- Joins one leg of a rover's tubular sensor guard to the deck.
- The leg is steel tube, 12 mm outside and 8 mm inside, welded upright on the foot's top. Take its centre as datum, with x pointing away from the rover's middle.
- The deck is 6 mm aluminium with two M5 threads at x = −18 and −31. The screw heads are 9.5 mm across.
- Load: 63 N sideways on the leg, 268 mm above the deck, in either x direction. That is 17 N m.
- The closed tube must be able to vent while it is welded.
- Wet and muddy surroundings.
- Four on each rover, twelve a year.

The tube is steel and gets welded, so the foot is S355 too: a laser-cut plate, 48 × 18 × 8 mm.

The worst case is the leg pushed inward. The foot then pries about its inner end, and the full 17 N m crosses the nearer screw hole. There 12.5 mm of width is left, and at 8 mm thickness that gives 126 MPa, about a third of yield. That screw pulls with about 0.7 kN, which an M5 thread in 6 mm of aluminium holds.

The screws are 5.5 mm clearance holes. The nearer head ends 7 mm from the tube, which leaves room for the weld. A third 5.5 mm hole, under the tube's bore, lets the hot air out during welding. The foot is painted together with the guard.

The part in build123d (millimetres):

```python
"""Guard foot."""

from build123d import *

LEFT = (1, 0, 0)
HANGING = (Align.CENTER, Align.CENTER, Align.MAX)
CLEAR = {3: 3.4, 4: 4.5, 5: 5.5, 6: 6.6, 8: 9, 10: 11}


def grid(us, vs):
    return [(u, v) for u in us for v in vs]


FOOT, FOOT_SCREWS = (48, 18, 8), (-31, -18)


def on_z(z, points, way=1):
    return [Location(Plane((x, y, z), x_dir=LEFT, z_dir=(0, 0, way))) for x, y in points]


def holes(places, d, depth):
    with Locations(*places):
        Cylinder(d / 2, depth, align=HANGING, mode=Mode.SUBTRACT)


def slab(plane, width, height, radius, thick, at=(0, 0), mode=Mode.ADD):
    """A rectangle with round corners, raised from a plane."""
    with BuildSketch(plane) as outline:
        with Locations(at):
            RectangleRounded(width, height, radius)
    extrude(outline.sketch, thick, mode=mode)


FOOT_HOLES = grid(FOOT_SCREWS, (0,))


def make_guard_foot():
    length, width, thick = FOOT
    with BuildPart() as foot:
        slab(Plane.XY, length, width, 4, thick, at=((width - length) / 2, 0))
        holes(on_z(thick, FOOT_HOLES + [(0, 0)]), CLEAR[5], thick)
    return foot.part


result = make_guard_foot(*())
```
